Each passage between an etcher's spray chamber and the bay before or behind it needs a hanging flap that holds back spray of ferric chloride, at up to 50 °C, and can be lifted by hand. It hangs on a wall's face from a row of four M4 screws, 100 mm apart, under a clamping bar; measured down from that row, the wall has a window 344 mm wide from 15 to 185 mm, and an upper squeeze roller, 30 mm across and 366 mm long, turns with its axis at 137 to 139 mm and clears the wall's face by 1.25 mm. The thickest board passes with its top at 152 mm, and 60 flaps a year are wanted.

Lifting by hand and rubbing on a roller both call for soft sheet, and ferric chloride for EPDM. I cut the flap by laser from 2 mm sheet.

It has two widths. Down to 115 mm below the screws it is 360 mm wide and laps the wall by 8 mm on each side of the window, which closes the edges to spray. Lower down it is 340 mm wide. There the roller leaves only 1.25 mm to the wall, and a lapping edge of 2 mm rubber would be jammed; the narrow part bends back into the window by 0.75 mm instead and seals lightly against the roller. The step lies 7 mm above the roller's highest position.

The hem hangs 146 mm below the screws: more than 6 mm past the roller's axis, so that the flat of the sheet does the sealing, and 6 mm above the thickest board. Four 4.5 mm holes take the screws.

CAD program (build123d, mm):

```python
"""Curtain. Hangs over a partition's window and on the upper squeeze roller; it is lifted to reach the bay beyond.

Drawn upside down: y = 0 is the row of screws, and +y points down to the hem."""

from build123d import *

def grid(us, vs):
    return [(u, v) for u in us for v in vs]


CLEAR = {3: 3.4, 4: 4.5, 5: 5.5, 6: 6.6}  # holes for screws
WIPER_L = 340
WIPER_T = 2
WIPER_BAR = 18
WIPER_SCREWS = grid((-150, -50, 50, 150), [0])
CURTAIN_LAP, CURTAIN_DROP = 10, (115, 146)  # from the row of screws to its shoulders and to its hem


def outline(*points):
    """A closed outline through (u, v), or (u, v, corner radius)."""
    Polygon(*(p[:2] for p in points), align=None)
    for u, v, radius in (p for p in points if len(p) == 3):
        fillet(vertices().sort_by_distance((u, v, 0))[0], radius)


def holes(d, points):
    with Locations(*points):
        Circle(d / 2, mode=Mode.SUBTRACT)


hem, (shoulder, drop) = WIPER_L / 2, CURTAIN_DROP
half = [(hem + CURTAIN_LAP, -WIPER_BAR / 2), (hem + CURTAIN_LAP, shoulder), (hem, shoulder), (hem, drop)]
with BuildPart() as p:
    with BuildSketch():
        outline(*((u, v, 2) for u, v in half), *((-u, v, 2) for u, v in reversed(half)))
        holes(CLEAR[4], WIPER_SCREWS)
    extrude(amount=WIPER_T)

result = p.part
```
